Motor drives and a safety relay sit inside the mast of a pallet wrapper, behind an opening in its front face. Close that opening. The cover must keep fingers and dust from the electrics, stand the odd knock in a warehouse, and come off with one tool for service.

Datum: the opening's centre. The opening is 124 wide and 596 high. The mast's front is flat for 84 mm to either side of the centre, then rounds off. Captive M5 nuts are already in the mast, 73 mm to either side, at the centre's height and 278 above and below it. The next cover above begins 534 mm up.

No load to speak of. 300 a year, visible from the front.

Nothing loads this cover, so it only has to lie flat and stay closed. A plain sheet of 1.5 mm S235 does that, held at six points. It needs no folds, because the mast's face behind it is flat and stiff.

The sheet is 166 x 632. It laps the opening by 21 mm at each side, which takes in the nuts, and by 18 at top and bottom. At 83 mm from the centre its edges end just inside the flat part of the mast's face, so they don't stand off over the rounding.

The holes are 5.5 for M5, which is too tight for a welded mast. They let the two rows of nuts, 146 apart, be off by 0.5 mm, but the mast's seam runs between the rows, and welding can easily shift them by 1 mm. Before the cover is made, the holes must be opened to 6.5: that takes 1 mm across and 1 mm in height at once, and a 9.5 button head still covers them. Corners are rounded to 4 mm for hands and for the paint.

Laser cutting makes the whole outline in one step. Powder coating in the mast's grey finishes it.

CAD program (CadQuery, mm):

```python
"""Lower mast cover. x points forward from the mast's front face, y to the left, z up from the floor; the opening's centre is at y = 0, z = 1051."""

import cadquery as cq

SIDES = (1, -1)  # left, right
CLEAR = {3: 3.4, 4: 4.5, 5: 5.5, 6: 6.6, 8: 9, 10: 11, 12: 13.5, 16: 17.5}
COVER_W = 166
COVER_T = 1.5
COVER_SCREW_Y = 73
LOWER_COVER, LOWER_SCREWS = (735, 1367), (773, 1051, 1329)

zs = LOWER_COVER
screws = LOWER_SCREWS

cover = (
    cq.Workplane("YZ")
    .center(0, sum(zs) / 2)
    .rect(COVER_W, zs[1] - zs[0])
    .extrude(COVER_T)
    .edges("|X")
    .fillet(4)
)
holes = (
    cq.Workplane("YZ")
    .pushPoints([(s * COVER_SCREW_Y, z) for z in screws for s in SIDES])
    .circle(CLEAR[5] / 2)
    .extrude(COVER_T)
)

result = cover.cut(holes)
```
